Wanted: the part that holds down the O-ring in a pipette's cylinder, guides the piston above it and seats the return spring. It must lift out without tools once the piston and spring are gone.

With z = 0 at the top of the O-ring gland:
- The gland below is 6.55 mm across and 1.8 deep, flaring to 6.95 at its mouth. It sits in the floor of a bore 9.0 across.
- The piston is 4.0 across, with a 2.4 end, and is inserted from above. It strokes up to 19.4 mm. The O-ring is squeezed 0.225 mm a side, and the piston may wander only a small part of that.
- The spring is 7.0 inside and 8.4 outside, and presses down with 4.8 to 7.7 N. Seal drag lifts with about 1 N.
- Vapour, ethanol, steam at 121 °C.

Each pipette has one, and 20,000 pipettes are built a year.

The spring always pushes harder than the seal can lift, 4.8 N against 1 N, so the bush needs no thread or snap. It simply drops in, and it comes out the same way.

A flange 8.9 mm across and 2 mm thick covers the gland and fits the 9.0 mm bore. The piston's hole is 4.1 mm. It can shift 0.05 mm to a side there, and the flange another 0.05 mm, which together is under half of the O-ring's squeeze.

Above the flange a spigot, 6.8 mm tapering to 6.7 mm and 2.5 mm high, centres the spring. I open its inside into a funnel 5.8 mm wide, so the piston's narrow end finds the hole by itself.

PVDF stands the steam, and the shape moulds on a plain core. The gate sits on a small flat at the flange's edge, away from the face that closes the gland.

The model, in build123d:

```python
"""Seal bush. Closes the gland and centres the return spring; its funnel leads the piston into a close bore."""

from build123d import *

PISTON_D = 4
GATE_FLAT = 0.35
SEAT_R = 4.5
BUSH_FLOOR, BUSH_H, BUSH_PLAY, SPRING_SPIGOT_R = 2, 4.5, 0.05, 3.35


def turned(*points):
    """A solid of revolution about z from (radius, height) points."""
    with BuildPart() as part:
        with BuildSketch(Plane.XZ):
            Polygon(*points, align=None)
        revolve(axis=Axis.Z)
    return part.part


bore, flange = PISTON_D / 2 + BUSH_PLAY, SEAT_R - BUSH_PLAY
with BuildPart() as part:
    add(turned((bore, 0), (flange, 0), (flange, BUSH_FLOOR), (SPRING_SPIGOT_R + 0.05, BUSH_FLOOR), (SPRING_SPIGOT_R, BUSH_H),
               (SPRING_SPIGOT_R - 0.45, BUSH_H), (bore, BUSH_FLOOR + 0.4)))
    split(bisect_by=Plane.YZ.offset(flange - GATE_FLAT), keep=Keep.BOTTOM)

result = part.part
```
